The canopy is the silver cockpit glazing on the nose of a light foam toy jet that flies. It is decoration, but it must add almost no mass.

Datum: body centre line x = 0, y aft, z up, in mm.

- Its outside continues the nose, whose upper half is a superellipse of power 2.3. At y −150, −137, −124 and −110 the crest is at z 47.2, 49.3, 48.4 and 44.6. Half widths there are 11.7, 13.2, 14.4 and 15.2, at z 27.6, 26.5, 25.3 and 25.
- The foam recess, measured at z 44.2, has corners at half widths of 10.3 at y −108.2, about 9.2 at −138 and 4.1 at −157.3, rounded to radii of 4.1, 55.1 and 4.7. Its sides open upward at 30° from vertical. Its depth will follow the canopy.
- Below lies a free hollow down to z 25.5. Its corners lie at half widths of about 7 at y −111.5, 6.4 at −138 and 3.4 at −152, where it ends, and are rounded to radii of about 4, 30 and 3.
- 200,000 a year.

Only looks and mass matter here, so this is a thin skin cut from the nose's own surface. I injection mould it in PS, which takes a glossy silver finish and bonds more easily than PP. The glue must also suit the airframe's EPP foam.

The wall is 0.85 mm, growing to 0.92 mm at the crest, or about 0.89 mm on average. Over roughly 900 mm² of domed skin that is 900 × 0.89 × 1.05 / 1000 = 0.84 g.

The edge leans at the recess's 30°, so the rim stands more nearly square to the curved nose instead of ending in a feather edge. It is 0.1 mm smaller than the recess all round. The foam ledge outside the hollow takes the glue.

A gate mark would show anywhere on the outside. A 1.3 mm stub therefore hangs from the inner face at y −126, down to z 41, and takes the gate. It ends in the free hollow, well clear of the foam.

The model, in CadQuery:

```python
"""Canopy."""

import math
import cadquery as cq

DRAFT, FOAM_DRAFT = 0.7, 2
NOSE = [  # y, half width, underside, top, fullness above and below, height of the widest line
    (-178.4, 0.9, 29.2, 30.8, 2, 2, 30), (-178, 2.2, 28.1, 32, 2, 2, 30), (-176.7, 3.7, 26.6, 33.7, 2, 2, 29.9), (-174, 5.6, 24.6, 36.2, 2.1, 2, 29.7),
    (-168, 8, 21.7, 40, 2.2, 2.1, 29.2), (-160, 10, 19.2, 43.8, 2.3, 2.3, 28.5), (-150, 11.7, 17.2, 47.2, 2.3, 2.5, 27.6), (-137, 13.2, 15.8, 49.3, 2.3, 2.8, 26.5),
    (-124, 14.4, 15.6, 48.4, 2.3, 2.8, 25.3), (-110, 15.2, 16.4, 44.6, 2.3, 2.6, 25), (-99, 15.6, 17.4, 41, 2.3, 2.4, 25), (-88, 15.6, 18, 38.5, 2.3, 2.4, 25)]
CANOPY, CANOPY_Z, CANOPY_T = [(10.2, -108.3, 4), (9.1, -138, 55), (4, -157.2, 4.6)], 44.2, 0.85
STUB_D = 1.3
CANOPY_STUB = (0, -126, 41)


def slope(degrees):
    return math.tan(math.radians(degrees))


def both(half):
    """The whole of an outline that is symmetric about x = 0."""
    return half + [(-x, y, r) for x, y, r in reversed(half)]


def sketch(corners, level=0.0, inset=0.0):
    """A clockwise outline of lines and corner arcs at a level, drawn in all round by inset."""
    spots = [cq.Vector(x, y, 0) for x, y, _ in corners]
    bends = []
    for corner, before, spot, after in zip(corners, spots[-1:] + spots[:-1], spots, spots[1:] + spots[:1]):
        a, b = (spot - before).normalized(), (after - spot).normalized()
        spot = spot + cq.Vector(a.y + b.y, -a.x - b.x, 0) * (inset / (1 + a.dot(b)))
        r = corner[2] - inset
        leg = r * math.tan(a.getAngle(b) / 2)
        bend = [spot - a * leg, spot + (b - a).normalized() * (math.hypot(leg, r) - r), spot + b * leg]
        bends.append([(p.x, p.y) for p in bend])
    outline = cq.Workplane("XY", origin=(0, 0, level)).moveTo(*bends[-1][-1])
    for start, middle, end in bends:
        outline = outline.lineTo(*start).threePointArc(middle, end)
    return outline.close().val()


def section(y, half, low, high, above, below, mid):
    """A cross-section of the nose: two superellipse arcs that meet at the widest line."""
    edges, turns = [], [k * math.pi / 400 for k in range(401)]
    for rise, power in ((high - mid, above), (low - mid, below)):
        lean = slope(FOAM_DRAFT) * abs(rise)
        ups = [abs(math.sin(t)) ** (2 / power) if 0 < k < 400 else 0 for k, t in enumerate(turns)]
        fine = [cq.Vector((half - lean * u) * math.copysign(abs(math.cos(t)) ** (2 / power), math.cos(t)), y, mid + rise * u) for t, u in zip(turns, ups)]
        run = [0]
        for a, b in zip(fine, fine[1:]):
            run.append(run[-1] + (b - a).Length)
        points = [fine[0]]
        for k in range(1, 12):
            s = run[-1] * k / 12
            i = max(j for j, length in enumerate(run) if length <= s)
            points.append(fine[i] + (fine[i + 1] - fine[i]) * ((s - run[i]) / (run[i + 1] - run[i])))
        points.append(fine[-1])
        ways = [cq.Vector(-lean, 0, way * rise).normalized() * (run[-1] / 12) for way in (1, -1)]
        edges.append(cq.Edge.makeSpline(points, tangents=ways, parameters=list(range(13)), scale=False))
    return cq.Wire.assembleEdges(edges)


def sections(rows, count):
    """Sections at even steps, on curves that pass through the rows and never overshoot them."""
    steps = [math.hypot(b[0] - a[0], max(abs(v - u) for u, v in zip(a[1:4], b[1:4]))) for a, b in zip(rows, rows[1:])]
    rates = [[(v - u) / h for u, v in zip(a, b)] for a, b, h in zip(rows, rows[1:], steps)]
    slopes = [rates[0], *([2 * p * q / (p + q) if p * q > 0 else 0 for p, q in zip(a, b)] for a, b in zip(rates, rates[1:])), rates[-1]]
    wires = []
    for i in range(count):
        s, k = i * sum(steps) / (count - 1), 0
        while k < len(steps) - 1 and s > steps[k]:
            s, k = s - steps[k], k + 1
        t, h = s / steps[k], steps[k]
        wires.append(section(*((1 + 2 * t) * (1 - t) ** 2 * a + t * (1 - t) ** 2 * h * p + t * t * (3 - 2 * t) * b + t * t * (t - 1) * h * q
                               for a, b, p, q in zip(rows[k], rows[k + 1], slopes[k], slopes[k + 1]))))
    return wires


def nose_body(wall=0.0):
    rows = [(y, half - wall, low + wall, high - wall * 1.08, *rest) for y, half, low, high, *rest in NOSE[4:]] if wall else NOSE
    return cq.Workplane(obj=cq.Solid.makeLoft(sections(rows, 16 if wall else 30)))


def canopy_seat():
    """Narrows downward, so that the canopy's rim stands more nearly square to the nose."""
    return cq.Workplane(obj=cq.Solid.makeLoft([sketch(both(CANOPY), CANOPY_Z + up, -up * slope(30)) for up in (-5, 6)], True))


stub_height = 50 - CANOPY_STUB[2]
stub = cq.Workplane(
    obj=cq.Solid.makeCone(STUB_D / 2, STUB_D / 2 + stub_height * slope(1), stub_height, cq.Vector(*CANOPY_STUB))
).intersect(nose_body(CANOPY_T / 2))

canopy = nose_body().intersect(canopy_seat()).cut(nose_body(CANOPY_T)).union(stub)

result = canopy
```
